A dispenser's handle carries its dose table on a drum behind the side wall. We need the clear pane through which it is read.

Measure from the centre of the opening, in the wall's inner face. There the opening is 44 mm along the handle and 6.8 mm high, and each of its sides slopes outward by 0.75 mm per millimetre of depth. The opening's corners have a radius of 0.8 mm. The wall is 2 mm thick.

The drum turns on an axis 10.9 mm inside that face and 4 mm nearer the handle's back than the opening's centre. Its radius is up to 9.7 mm. The printed rows take up 38 mm of its length.

The pane is fitted from outside, before the drum. After that it must neither fall out nor give way when a gripping finger presses on it. It sees 4 to 40 °C and wiping with warm water or isopropanol. Plan for 20,000 a year.

The pane has to stay clear, resist a push from outside and hold itself in. I injection mould it in clear polycarbonate between polished mould halves, so it needs no later polishing.

It measures 43.8 × 7.8 × 1.3 mm. The long edges carry the opening's own bevel and seat on it, so a finger's push goes into the wall. The ends are straight, with 0.1 mm of play each at the wall's inner face.

A barb at each end reaches 0.4 mm behind the wall and keeps the pane from falling out. The long, thin pane can bow while the barbs pass through. This saves glue, which could creep into view.

The barbs stand 1.1 mm inside the wall, close to the turning drum. I set them off centre, toward the handle's front, where the drum curves away. That leaves 0.8 mm; centred, they would have only 0.4 mm.

CAD program (build123d, mm):

```python
"""Window."""

from build123d import *

WINDOW_L = 44
WINDOW_H = 6.8
PANE = 1.3


def window_opening(depth):
    """The bevelled opening in the side wall, from its inner face at the origin outward by depth."""
    with BuildPart() as opening:
        for y, grow in ((0.6, -0.9), (-depth, 1.5 * depth)):
            with BuildSketch(Plane.XZ.offset(-y)):
                RectangleRounded(WINDOW_L + grow, WINDOW_H + grow, 0.8)
        loft(ruled=True)
    return opening.part


with BuildPart() as window:
    add(window_opening(PANE))
    Box(WINDOW_L - 0.2, 2 * PANE, WINDOW_H + 1, mode=Mode.INTERSECT)
    Box(WINDOW_L + 2, 2, 20, align=(Align.CENTER, Align.MIN, Align.CENTER), mode=Mode.SUBTRACT)
    # A barb at each end catches behind the wall
    with BuildSketch(Plane.XY.offset(-2.8)):
        end = WINDOW_L / 2
        Polygon((end - 1.4, -0.2), (end - 0.1, -0.2), (end - 0.1, 0.15), (end + 0.4, 0.15), (end + 0.4, 0.4),
                (end - 0.4, 1.1), (end - 1.4, 1.1), align=None)
        mirror(about=Plane.YZ)
    extrude(amount=3)

result = window.part
```
